- Insulates the outside of a satellite's wall against sun and cold space. Four walls each take one, and a single pattern must suit them all: 8 a year.
- The wall is flat, 340 mm wide and 959 mm high. Datum: its centre, x across, z up.
- Wall screws have 8.5 mm heads, in columns at x ±158 and rows at z ±472. They must stay accessible.
- Hook-and-loop strips hold the blanket to the wall.
- Connectors up to 27 mm across stand at (±109, ±440) and are plugged and unplugged by hand.
- Slanted struts may meet the wall at (±136, 180), (±50, 300) and (±136, -220). Each foot fits inside a 47 mm circle.
- Vacuum, and direct sun for years.

One pattern for four walls means that every connector and strut position is cut out, used or not. The bare spots cost some insulation, but no blanket can end up on the wrong wall.

The blanket is a quilt of ten aluminised films under white glass cloth, 2 mm thick. The films stop radiation, and the cloth faces the sun. It is laser-cut flat. Every film is bought perforated, with 1 mm holes 12 mm apart. Behind the taped edges, air between plain films would balloon the quilt as the launcher climbs, and could tear it off the wall; through the holes it leaves by the back, between the hook-and-loop strips. They open about 0.55 % of each film, which costs a little insulation.

At 304 x 930 mm with 10 mm corners, its edge clears the screw heads by 1.7 mm at the sides and 2.7 mm at top and bottom, so the wall comes off with its blanket on. The connector holes are 32 mm, which leaves 2.5 mm round a plug. The strut holes are 52 mm. Those at x ±136 run out through the side edge and become open notches.

The part in build123d (millimetres):

```python
"""Wall blanket. Ten layers of perforated aluminised film under white glass cloth, cut as one quilt, whose edges are then taped. The films' 1 mm vent holes, 12 mm apart, are not drawn. Drawn lying flat: y here is the wall's z, and the face at z = 0 lies against the wall"""

from build123d import *

Z_BASE, HEIGHT = 400, 1000
Z_MID = Z_BASE + HEIGHT / 2
PORT_X = 109
PORT_Z = 440
BLANKET, WALL_BLANKET = 2, (304, 930)
SHELF_STRUT, LONG_STRUT, SHORT_STRUT = (20, 12), ((136, 1080), (240, 470)), ((50, 1200), (50, 365))  # a bar's section; then each strut's foot on the wall, as x and height on the satellite (the wall's centre is at Z_MID), and its far end, which is not used here
OUTRIGGER_STRUT = ((136, 680), (256, 416))
PLUG_D = 26


def corners(width, height):
    return [(x * width / 2, y * height / 2) for x in (-1, 1) for y in (-1, 1)]


STRUT_FEET = [(side * x, z - Z_MID) for side in (-1, 1) for (x, z), _ in (LONG_STRUT, SHORT_STRUT, OUTRIGGER_STRUT)]

with BuildPart() as part:
    with BuildSketch():
        RectangleRounded(*WALL_BLANKET, 10)
        with Locations(*corners(2 * PORT_X, 2 * PORT_Z)):
            Circle(PLUG_D / 2 + 3, mode=Mode.SUBTRACT)
        with Locations(*STRUT_FEET):
            Circle(SHELF_STRUT[0] + 6, mode=Mode.SUBTRACT)
    extrude(amount=BLANKET)

result = part.part
```
